Each of our 5,000 valves a year has to carry its rating where a fitter can read it for as long as the valve lasts, outdoors and in wet plant rooms. The place for it is a flat on the valve's cast iron neck, 36 mm wide and 30 mm high, whose lower half a pipe flange hides once the valve is fitted, with two 2 mm grooved pins driven in on its horizontal centreline, 28.5 mm apart.

A plate that outlasts the paint round it should not rust, so it is 304 stainless, painted dark.

It measures 34 × 29 mm, nearly the whole flat, which leaves the most room for text between the pins. Its top 12 mm stays in sight above the pipe flange, so the rating goes there. Lettering printed on the paint would wear away with it, so "DN50 PN10" is engraved there after painting, in characters 4 mm high, through the paint and 0.1 mm deep into the steel. The line is 28.5 mm long, which leaves 2.75 mm at either end. The steel is 0.46 mm thick, and 0.36 mm of it remains under the characters. The plate lies flat against the iron and carries no load, so it needs no more.

The two holes are 2.2 mm, so the 2 mm pins pass freely and grip only in the iron. They sit 2.75 mm from the short edges, which leaves 1.65 mm of metal outside each hole, over three times the thickness, so the punch doesn't tear it. The corners are rounded to 1 mm so that they don't catch gloves. Holes and outline are cut in one stroke of a compound die, which keeps them in line with each other.

The model, in CadQuery:

```python
"""Nameplate."""

import cadquery as cq

PLATE_W = 34
PLATE_H = 29
PLATE_T = 0.46
PLATE_R = 1
TACK_PITCH = 28.5
TACK_HOLE = 2.2
RATING = "DN50 PN10"
TEXT_H = 4
TEXT_PITCH = 3.25
TEXT_Y = 8.5  # the middle of the 12 mm that stays in sight
TEXT_DEPTH = 0.1  # into the steel, engraved after painting

# Each character's outline, then any island in it, on a grid 5 wide and 8 high
CHARACTERS = {
    "D": [
        [(0, 0), (3.5, 0), (5, 1.5), (5, 6.5), (3.5, 8), (0, 8)],
        [(1, 1), (3, 1), (4, 2), (4, 6), (3, 7), (1, 7)],
    ],
    "N": [[(0, 0), (1, 0), (1, 6), (4, 0), (5, 0), (5, 8), (4, 8), (4, 2), (1, 8), (0, 8)]],
    "P": [
        [(0, 0), (1, 0), (1, 3), (3.5, 3), (5, 4.5), (5, 6.5), (3.5, 8), (0, 8)],
        [(1, 4), (3, 4), (4, 5), (4, 6), (3, 7), (1, 7)],
    ],
    "0": [
        [(1.5, 0), (3.5, 0), (5, 1.5), (5, 6.5), (3.5, 8), (1.5, 8), (0, 6.5), (0, 1.5)],
        [(2, 1), (3, 1), (4, 2), (4, 6), (3, 7), (2, 7), (1, 6), (1, 2)],
    ],
    "1": [[(2, 0), (3, 0), (3, 8), (2, 8), (0.5, 6.5), (0.5, 5), (2, 6.5)]],
    "5": [
        [(0, 0), (3.5, 0), (5, 1.5), (5, 3.5), (3.5, 5), (1, 5), (1, 7), (5, 7),
         (5, 8), (0, 8), (0, 4), (3, 4), (4, 3), (4, 2), (3, 1), (0, 1)],
    ],
}

result = (
    cq.Workplane("XY")
    .box(PLATE_W, PLATE_H, PLATE_T, centered=(True, True, False))
    .edges("|Z")
    .fillet(PLATE_R)
    .faces(">Z")
    .workplane(origin=(0, 0, PLATE_T))
    .pushPoints([(-TACK_PITCH / 2, 0), (TACK_PITCH / 2, 0)])
    .hole(TACK_HOLE)
)

for place, character in enumerate(RATING):
    if character == " ":
        continue
    middle = (place - (len(RATING) - 1) / 2) * TEXT_PITCH
    cutter = cq.Workplane("XY", origin=(middle, TEXT_Y, PLATE_T - TEXT_DEPTH))
    for outline in CHARACTERS[character]:
        points = [((x - 2.5) * TEXT_H / 8, (y - 4) * TEXT_H / 8) for x, y in outline]
        cutter = cutter.polyline(points).close()
    result = result.cut(cutter.extrude(2 * TEXT_DEPTH))
```
